- Carries a daylight and a thermal camera side by side in a drone's camera ball, so that both keep looking the same way.
- Datum: the ball's centre. x runs across, z along the row of cameras. The cameras' flat backs lie 32 mm behind the centre.
- Daylight camera: M3 threads at (-16, 9) and (16, 41), sockets at x -2, z 10 and 24.
- Thermal camera: M3 threads at (-13, -48) and (13, -22), socket at x -2, z -28.
- The ball has an inside radius of 78.4 mm, and flat sides 106.8 mm apart inside. Four 8 mm posts at x ±36, z ±52 end level with the cameras' backs. The rear cover's bosses end 2 mm behind the posts, and its screws, 2.9 mm, go into the posts.
- The cable loom comes in between the cameras from the -x side, and the tilt motor's lead from the +x side. Both pass through the plate to the sockets, at about x -16 and 16, z -2. The loom needs an anchor near the middle.
- The cameras weigh 370 g and see 3.8 g, so 14 N. The ball tilts at 120° a second.
- 60 a year.

Both cameras have flat backs in one plane, so one flat plate lines them up without any adjustment. I laser-cut it from 2 mm 6061-T6, which is stiff and flat enough for 14 N, and anodise it.

The outline is a disc of 69.5 mm radius, trimmed to 90 mm wide. At the plate's rear face the ball is 70.6 mm in radius, so it goes in with about 1 mm to spare. Its corners reach the four posts, where the rear cover's screws clamp it. That way the plate needs no screws of its own to the ball, and the cameras go in as one unit.

All eight holes are 3.4 mm. A tall window, 19 × 68 mm, leaves the sockets free, and a wider one crosses it near the middle, where the loom and the tilt motor's lead come through. Across that second window I leave a bar 4 mm high. A cable tie goes round it and holds the loom, so tilting doesn't tug at the plugs.

The model, in build123d:

```python
"""Camera plate."""

from build123d import *

BALL_SPLIT = 32
BALL_SCREWS = [(x, z) for x in (-36, 36) for z in (-52, 52)]
CAMERA_SCREWS = [(-16, 9), (16, 41), (-13, -48), (13, -22)]
CUT = Mode.SUBTRACT


def pane(u, v, radius=0, mode=Mode.ADD):
    """A rectangle in a sketch; each size is a centred width or a pair of limits."""
    (u0, u1), (v0, v1) = (sorted(w) if isinstance(w, tuple) else (-w / 2, w / 2) for w in (u, v))
    with Locations(((u0 + u1) / 2, (v0 + v1) / 2)):
        if radius:
            RectangleRounded(u1 - u0, v1 - v0, radius, mode=mode)
        else:
            Rectangle(u1 - u0, v1 - v0, mode=mode)


def discs(d, spots, mode=CUT):
    with Locations(*spots):
        Circle(d / 2, mode=mode)


with BuildPart() as part:
    with BuildSketch(Plane.XZ.offset(-BALL_SPLIT)):
        Circle(69.5)
        pane(90, 200, mode=Mode.INTERSECT)
        discs(3.4, BALL_SCREWS + CAMERA_SCREWS)
        pane((-11, 8), (-36, 32), 4, CUT)  # the cameras' sockets
        pane((-20, 22), (-15, 1), 3, CUT)
        pane(50, (-9, -5))  # tie bar
    extrude(amount=-2)

result = part.part
```
